This piece ties the rear end of a sewer crawler's suction duct to the frame's rear bulkhead. Take the duct's axis at the bulkhead's aft face as datum.

The duct is a 316 tube, 76 mm across, that rises 15 degrees toward the rear as it crosses your piece. It is welded to it. The bulkhead has four M6 threads, at 52 mm either side of the axis, 21 mm above it and 37 mm below.

The hose's coupler passes close behind, so nothing may stand proud of the aft face. Its cam arms swing through windows that begin 67 mm either side of the axis; keep clear of them. The hose can drag rearward with 1,000 N, on a level line 4 mm above the datum. It all works in sewage. We need 60 a year.

A tube of 76 mm that crosses a flat plate at 15 degrees cuts it in an oval 76/cos 15° = 78.7 mm high. A round hole that fits the tube's sides would not take it. So I make a fork: a slot 76.3 mm wide, open at the top, with its round bottom set 1.3 mm lower to meet the oval. It slips on from below and is welded there.

It is laser cut from 6.35 mm 316, the same steel as the tube, and tumbled. At 124 mm wide it stays 5 mm inside the cam arms' windows on each side. The lower edge leaves 13.5 mm of metal under the slot.

The M6 screws are countersunk from the aft side, so the coupler passes over a flush face. The hose drags 4 mm above the datum, so the upper pair takes most of it: 1,000 x (37 + 4)/58 = 707 N, or 353 N a screw. On the thread's 20.1 mm² that is about 18 MPa, which is little for an M6 screw.

CAD program (build123d, mm):

```python
"""Duct flange. A fork that the sloping duct lies in.

x runs across, y up and z forward. z = 0 is the aft face; the brief's datum
lies at z = T6, on the face against the bulkhead.
"""

import math
from build123d import *

T6 = 6.35
CLEAR = {3: 3.4, 4: 4.5, 5: 5.5, 6: 6.6, 8: 9, 10: 11}
DUCT_D = 76
DUCT_RISE = 15
DUCT_FLANGE, DUCT_BOLTS = (124, 84, -11), [(y, z) for y in (-52, 52) for z in (-37, 21)]


def half_section(points):
    return Plane.XZ * Face(Wire.make_polygon(points))


def sink(places, *wall):
    """A hole at each place, going down its z: wall is (diameter, depth) from the mouth on."""
    points = [(0, 0), *((d / 2, -depth) for d, depth in wall)] + [(0, -wall[-1][1])] * bool(wall[-1][0])
    with Locations(*places):
        add(Solid.revolve(half_section(points), 360, Axis.Z), mode=Mode.SUBTRACT)


def countersunk(places, m, depth):
    head = 2.24 * m + 0.2  # ISO 10642
    sink(places, (head, 0), (CLEAR[m], (head - CLEAR[m]) / 2), (CLEAR[m], depth))


def under(points, z=0):
    return [Pos(x, y, z) * Rot(180, 0, 0) for x, y in points]


wide, high, middle = DUCT_FLANGE
sag = DUCT_D / 2 / math.cos(math.radians(DUCT_RISE)) - DUCT_D / 2
with BuildPart() as flange:
    with BuildSketch():
        with Locations((0, middle)):
            RectangleRounded(wide, high, 10)
        with Locations((0, high / 2 - sag)):
            SlotCenterToCenter(high, DUCT_D + 0.3, rotation=90, mode=Mode.SUBTRACT)
    extrude(amount=T6)
    countersunk(under(DUCT_BOLTS), 6, T6)  # flush, to pass the hose's coupler

result = flange.part
```
